The wearer of a walking machine stands with shoes on two footplates. Each shoe needs a stop behind its heel.

Requirements, measured from a point on the plate's top, on the shoe's centre line and level with the ankle's axis:

- The plate's rear edge is 66 mm behind. The stop should stand as far back as it can without jutting out.
- The plate is aluminium, 10 mm thick, but solid enough for threads only from 22 to 38 mm behind that point and 20 mm to each side. Fastenings must go there.
- It stops a foot and shank of 6 kg at 2 g: 120 N, at 40 mm above the plate.
- It serves left and right feet.
- Shoes and socks must not catch on its edges.
- It is used indoors, and 200 are needed a year.

A backward push on an upright and a flat base under the shoe: that is one bent strip. It is laser-cut from 2 mm 5052-H32 sheet, which takes the bend well, and folded once with a 3 mm inside radius.

The upright's rear face is 64 mm behind the ankle's axis, 2 mm inside the plate's edge. It is 56 mm high, so the load meets it well below its top. At the base the strip is 52 mm wide. The push bends it there with 120 x 39 = 4.7 N m, or 135 MPa, under the sheet's 193 at yield.

Further up it narrows to 34 mm, with corners of 10 mm radius, and has a window of 18 x 30 mm. Tumbling rounds all edges before it is anodised.

Two M4 screws, 32 mm behind the axis and 28 mm apart, lie within the solid part of the plate. The shape is symmetrical, so it fits either foot.

CAD program (OpenSCAD, mm):

```openscad
// Heel stop. x forward, y up.

$fn = 96;
eps = 0.01;

CLEAR_M4 = 4.5;  // ISO 273, medium
FOOT_X = [-66, 224];
FOOT_Y = 78;
HEEL_SCREWS = [[-32, FOOT_Y - 14], [-32, FOOT_Y + 14]];
BINDING_T = 2;
HEEL_STOP_PATH = [[-15, 1], [FOOT_X[0] + 3, 1, 4], [FOOT_X[0] + 3, 56]];
WIDTH = 52;

function arc(centre, r, from, to, steps = 24) =
    [for (k = [0:steps])
        let (a = from + (to - from) * k / steps)
        centre + r * [cos(a), sin(a)]];

// The edge of the bent sheet, from its middle line.
module band(points, thickness) {
    start = points[0];
    bend = points[1];
    end = points[2];
    half = thickness / 2;
    centre = [bend[0] + bend[2], bend[1] + bend[2]];

    polygon(concat(
        [start - [0, half]],
        arc(centre, bend[2] + half, 270, 180),
        [end - [half, 0], end + [half, 0]],
        arc(centre, bend[2] - half, 180, 270),
        [start + [0, half]]
    ));
}

// Front view of the stop: square at the foot, tapered and rounded at the top.
module outline() {
    hull() {
        translate([0, -WIDTH / 2]) square([14, WIDTH]);
        offset(r = 10) offset(delta = -10)
            polygon([[0, -26], [14, -26], [56, -17], [56, 17], [14, 26], [0, 26]]);
    }
}

module rect(a0, a1, b0, b1, r) {
    translate([a0 + r, b0 + r])
        offset(r = r) square([a1 - a0 - 2 * r, b1 - b0 - 2 * r]);
}

// Extrudes a (y, z) profile along x.
module pad_x(start, end) {
    translate([start, 0, 0]) rotate([90, 0, 90])
        linear_extrude(height = end - start) children();
}

difference() {
    intersection() {
        translate([0, 0, -WIDTH / 2])
            linear_extrude(height = WIDTH) band(HEEL_STOP_PATH, BINDING_T);
        pad_x(FOOT_X[0], 0) outline();
    }

    pad_x(FOOT_X[0], FOOT_X[0] + 6) rect(16, 46, -9, 9, 5);

    for (p = HEEL_SCREWS)
        translate([p[0], BINDING_T + eps, p[1] - FOOT_Y]) rotate([90, 0, 0])
            cylinder(d = CLEAR_M4, h = BINDING_T + 2 * eps);
}
```
